The tray links an exoskeleton's leg to its sole, under the shoe. Datum: the foot's upright turning axis at the floor; x outward, y fore and aft.

1. Sole: top at z = 18; its ends bend up 2 mm.
2. Turning bearing: 50 × 80 × 13 mm, z = 22 to 35, outer ring held here by a 99 mm clamp plate with eight M4 on an 89 mm circle.
3. The sole's 8 mm pin at x = 60 must limit turning to ±10°. A spring runs from it to a 6 mm pin at x = 125.
4. Leg: 12 mm pins along y at x = 0, z = 33, in bushes 16 mm outside and 11 mm long, flanges at y = ±126. Each brings up to 1.5 kN vertically.
5. A spring comes down to a 6 mm end pin at x = 110, z = 33.
6. Tread: lands on 16 mm plugs at x = 0, y = ±116.
7. The leaning ankle drive comes down to z = 42 at x = 135.
8. Two a year, left and right.

The load enters at the two end pins and leaves through the bearing in the middle, so the tray is a ring with a boss at each end and two 4 mm ribs running from each boss to the ring. I mill it from 7075-T6, 29 mm high and 31 mm with the keel. The bays between the ribs are cut right through, and the outer walls are 2.5 mm.

The bearing's lower shoulder would be only 1 mm thick at the tray's underside. A round keel, 90 mm across and 2 mm deep, makes it 3 mm and still clears the sole by 1 mm.

On the outer side an 8 mm pad holds the turning slot and the spring's pin. The bay there is open above, so that both springs can be fitted. The outer wall is cut down to z = 38 over 130 mm, because the ankle drive would hit it at full height.

Front and back are alike, so one part fits either foot.

CAD program (CadQuery, mm):

```python
"""Foot tray. Alike fore and aft, so that it serves either foot."""

import math
import cadquery as cq

LEG_X = 280
TWIST_RANGE = 10
PLAY = 0.04  # half of it is added to the bearing seat's diameter
LEAD = 0.5  # lead-in chamfers
PITCH = {3: 0.5, 4: 0.7, 5: 0.8, 6: 1, 8: 1.25, 10: 1.5, 12: 1.5, 16: 1.5, 20: 1.5}
DOWEL_DEPTH = 8
TIGHT = {5: 4.98, 6: 5.98, 8: 7.97, 10: 9.97}
STOP_PIN = 8
SLOT_PLAY = 0.3  # each side of a stop pin
ANCHOR = 6
FOOT_X = 170
POST_X = LEG_X - FOOT_X
POCKET_CORNER = 5
TRAY_SPAN, TRAY_LONG, TRAY_Z = (-58, 135), 252, (21, 50)  # the sole's ends bend up by 2 mm under it
TRAY_KEEL = (90, 2)  # under the ring's shoulder
TRAY_WALL, TRAY_RIB, TRAY_FLOOR, TRAY_LEDGE, TRAY_PAD, TRAY_BOSS = 2.5, 4, 2, 6, 8, (22, 20)
TRAY_RELIEF = (130, 12)  # long and deep, in the outer wall: room for the ankle's barrel when the leg leans out
ROLL_Z = 33
ROLL_BUSH = 16
ROLL_SEAT = 12
TURN_RING, TURN_RING_Z, TURN_SHOULDERS = (50, 80), (22, 35), (57, 73)  # crossed-roller ring
RING_CLAMP = 99
RING_CLAMP_CIRCLE = 89
NIP = 0.05
TWIST_RADIUS = 60
TWIST_ANCHOR_X = 125
GLIDE = 16
GLIDE_Y = 116
GLIDE_SINK = 5


def polar(radius, degrees):
    a = math.radians(degrees)
    return (radius * math.cos(a), radius * math.sin(a))


def circle(diameter, count, start=0):
    return [polar(diameter / 2, start + 360 * k / count) for k in range(count)]


def on_z(z, spots):
    return [(x, y, z) for x, y in spots]


def turned(points):
    """A round piece on the z axis, from (diameter, z) points."""
    points = [p for k, p in enumerate(points) if p != points[k - 1]]
    profile = cq.Workplane("XZ").polyline([(d / 2, z) for d, z in points]).close()
    return profile.revolve(360, (0, 0, 0), (0, 1, 0))


def sink(body, spots, out, wall):
    """Cuts a round hole at each spot; wall lists (diameter, depth) from the mouth down."""
    cutter = turned([(0, 0)] + [(d, -z) for d, z in wall] + [(0, -wall[-1][1])]).val()
    for spot in spots:
        body = body.cut(cutter.moved(cq.Location(cq.Plane(origin=spot, normal=out))))
    return body


def point_of(d, depth):
    """The end of a blind hole, as a 140 degree drill leaves it."""
    return [(d, depth), (0, depth + d / 2 * math.tan(math.radians(20)))]


def bored(body, spots, out, *steps, lead=LEAD):
    """A stepped bore: (diameter, down to depth) for each step."""
    starts = [0] + [z for _, z in steps]
    wall = [point for (d, z), z0 in zip(steps, starts) for point in ((d, z0), (d, z))]
    return sink(body, spots, out, [(steps[0][0] + 2 * lead, 0), (steps[0][0], lead)] + wall[1:])


def drilled(body, spots, out, d, depth):
    return bored(body, spots, out, (d, depth), lead=0)


def tapped(body, spots, out, m, depth):
    """A blind thread, with its tap drill two pitches deeper."""
    core = round(m - PITCH[m], 1)
    return sink(body, spots, out, [(m, 0), (m, depth), (core, depth)] + point_of(core, depth + 2 * PITCH[m]))


def stop_slot(plane, radius, pin, first, last):
    """The outline of the slot in which a pin on that radius travels from one angle to the other."""
    slack = math.degrees(SLOT_PLAY / radius)
    first, last, half = first + slack, last - slack, pin / 2 + SLOT_PLAY

    def tip(angle, way):
        (x, y), (dx, dy) = polar(radius, angle), polar(half, angle + 90 * way)
        return (x + dx, y + dy)

    return (
        plane.moveTo(*polar(radius + half, first))
        .threePointArc(polar(radius + half, (first + last) / 2), polar(radius + half, last))
        .threePointArc(tip(last, 1), polar(radius - half, last))
        .threePointArc(polar(radius - half, (first + last) / 2), polar(radius - half, first))
        .threePointArc(tip(first, -1), polar(radius + half, first))
        .close()
    )


def rib(sketch, start, end, thick):
    """In a sketch of pockets: leaves a rib standing."""
    dx, dy = end[0] - start[0], end[1] - start[1]
    spot = ((start[0] + end[0]) / 2, (start[1] + end[1]) / 2)
    return sketch.push([spot]).slot(math.hypot(dx, dy), thick, angle=math.degrees(math.atan2(dy, dx)), mode="s").reset()


def offset(faces, amount):
    return [cq.Face.makeFromWires(wire) for face in faces for wire in face.outerWire().offset2D(amount)]


def round_corners(faces, radius=POCKET_CORNER):
    """Gives every corner of the pockets the cutter's radius."""
    return offset(offset(faces, -radius), radius)


def pocketed(body, faces, depth):
    """Cuts the pockets from the top down."""
    for face in faces:
        outline = face.moved(cq.Location(cq.Vector(0, 0, top)))
        body = body.cut(cq.Solid.extrudeLinear(outline, cq.Vector(0, 0, -depth)))
    return body


(inner, outer), (low, top), seat = TRAY_SPAN, TRAY_Z, TURN_RING_Z[1] - NIP
middle, end, ring = (inner + outer) / 2, TRAY_LONG / 2, RING_CLAMP / 2 + 3.5
Z = (0, 0, 1)

tray = cq.Workplane("XY", origin=(middle, 0, low)).box(outer - inner, TRAY_LONG, top - low, centered=(True, True, False))
keel, high = TRAY_KEEL
tray = tray.union(turned([(0, low), (keel, low), (keel, low - high + LEAD), (keel - 2 * LEAD, low - high), (0, low - high)]))

# Two ribs run from each roll bush's boss to the ring. Under the tread the bays between them are open
bays = (
    cq.Sketch()
    .push([(middle, 0)])
    .rect(outer - inner - 2 * TRAY_WALL, TRAY_LONG - 2 * TRAY_WALL)
    .reset()
    .circle(ring, mode="s")
    .push([(0, end), (0, -end)])
    .rect(TRAY_BOSS[0], 2 * TRAY_BOSS[1], mode="s")
    .reset()
    .push([(POST_X, end), (POST_X, -end)])
    .rect(2 * ANCHOR, 2 * (DOWEL_DEPTH + 2), mode="s")
    .reset()
)
bays = rib(bays, (inner, 0), (0, 0), 50)
for way in (1, -1):
    for side in (1, -1):
        bays = rib(bays, (side * (TRAY_BOSS[0] - TRAY_RIB) / 2, way * GLIDE_Y), (side * (ring - 2 * TRAY_RIB), way * 20), TRAY_RIB)
*open_bays, wing = sorted(round_corners(bays.clean().faces().vals()), key=lambda bay: bay.Center().x)
tray = pocketed(tray, open_bays, top - low)
tray = pocketed(tray, [wing], top - low - TRAY_PAD)

# the floor stays thick round the stop slot and the spring's anchor
thick_floor = [(0, -26), (TWIST_RADIUS + 8, -18), (outer, -4), (outer, 4), (TWIST_RADIUS + 8, 18), (0, 26), (0, -26)]
floors = cq.Sketch().face(wing.outerWire()).polygon(thick_floor, mode="s").clean()
floors = round_corners(floors.faces().vals(), POCKET_CORNER - 0.1)
tray = pocketed(tray, floors, top - low - TRAY_FLOOR)

# of the rest a ledge is left, which stiffens the walls
tray = pocketed(tray, round_corners(offset(floors, -TRAY_LEDGE)), top - low)

relief = cq.Workplane("XY", origin=(outer, 0, top)).rect(4 * TRAY_WALL, TRAY_RELIEF[0]).extrude(-TRAY_RELIEF[1])
tray = tray.cut(relief)

tray = drilled(tray, [(0, 0, top)], Z, RING_CLAMP + 1, top - seat)
tray = bored(tray, [(0, 0, seat)], Z, (TURN_RING[1] + PLAY / 2, seat - TURN_RING_Z[0]), (TURN_SHOULDERS[1], seat - low + TRAY_KEEL[1]))
tray = tapped(tray, on_z(seat, circle(RING_CLAMP_CIRCLE, 8)), Z, 4, 9)

slot = stop_slot(cq.Workplane("XY", origin=(0, 0, low)), TWIST_RADIUS, STOP_PIN, -TWIST_RANGE, TWIST_RANGE)
tray = tray.cut(slot.extrude(TRAY_PAD))
tray = drilled(tray, [(TWIST_ANCHOR_X, 0, low + TRAY_PAD)], Z, TIGHT[ANCHOR], TRAY_PAD)

for way in (1, -1):  # seats of roll bush, roll spring's anchor and glide pad
    tray = bored(tray, [(0, way * end, ROLL_Z)], (0, way, 0), (ROLL_BUSH, ROLL_SEAT))
    tray = drilled(tray, [(POST_X, way * end, ROLL_Z)], (0, way, 0), TIGHT[ANCHOR], DOWEL_DEPTH + 2)
    tray = bored(tray, [(0, way * GLIDE_Y, top)], Z, (GLIDE, GLIDE_SINK))

result = tray
```
